The sensing coil of a proximity switch is wound by machine on this former, which then goes into a ferrite core. Take the floor of the core's cavity as datum.

- Core: a central post 4.8 mm across in a cavity 10.4 mm across and 4.2 mm deep, all with 2% scatter. The former sits on the floor and must not stand out of the cavity.
- Winding: 100 turns of a stranded wire 0.2 mm thick, in even layers.
- Leads: one starts at the innermost layer, one ends at the outermost. They leave towards the floor through two opposite slots in the core, 3.1 mm wide, beginning 3.7 mm from the axis.
- Load: winding tension only; resin later fills the space.
- Temperature: -25 to +70 °C.
- Quantity: 100,000 a year.

Room for copper decides the shape, so the walls are thin: 0.6 mm for hub and flanges, moulded in nylon.

The smallest cavity within the scatter is 10.19 mm across and 4.12 mm deep, so the flanges are 10.1 mm across and the height 4 mm. The 5 mm bore clears the largest post, 4.9 mm. That leaves a window 2.8 mm long and 1.95 mm deep. Thirteen turns a layer take 2.6 mm and eight layers 1.6 mm, enough for 104 turns.

Two opposite slots, 2.4 mm wide, cut both flanges to within 0.1 mm of the hub. The inner lead can therefore leave without crossing the layers above it. The mould halves part along these slots, and a side core forms the bore.

One side of the flanges is cut flat at 4.7 mm from the axis. The gate sits there, and its stub has 0.5 mm to the core's nominal wall.

The model, in CadQuery:

```python
"""Bobbin."""

import cadquery as cq

BOBBIN_D, BOBBIN_BORE, BOBBIN_H, BOBBIN_T, LEAD_SLOT = 10.1, 5, 4, 0.6, 2.4
LAYERS = 8
LITZ_D = 0.2
HUB_D = BOBBIN_BORE + 2 * BOBBIN_T
COIL_D = HUB_D + 2 * LAYERS * LITZ_D
GATE_FLAT = COIL_D / 2

flange = cq.Workplane("XY").circle(BOBBIN_D / 2).extrude(BOBBIN_T)
bobbin = (
    cq.Workplane("XY")
    .circle(HUB_D / 2)
    .extrude(BOBBIN_H)
    .union(flange)
    .union(flange.translate((0, 0, BOBBIN_H - BOBBIN_T)))
    .faces(">Z")
    .workplane(origin=(0, 0, 0))
    .hole(BOBBIN_BORE)
)

# slots in the flanges let the leads out
slots = (
    cq.Workplane("XY")
    .pushPoints([(-BOBBIN_D / 2, 0), (BOBBIN_D / 2, 0)])
    .rect(BOBBIN_D - HUB_D - LITZ_D, LEAD_SLOT)
    .extrude(BOBBIN_H)
)
bobbin = bobbin.cut(slots)

# a flat keeps the gate's stub clear of the core
beyond_flat = (
    cq.Workplane("XY")
    .box(BOBBIN_D, BOBBIN_D, BOBBIN_H, centered=(True, False, False))
    .translate((0, GATE_FLAT, 0))
)
bobbin = bobbin.cut(beyond_flat)

result = bobbin
```
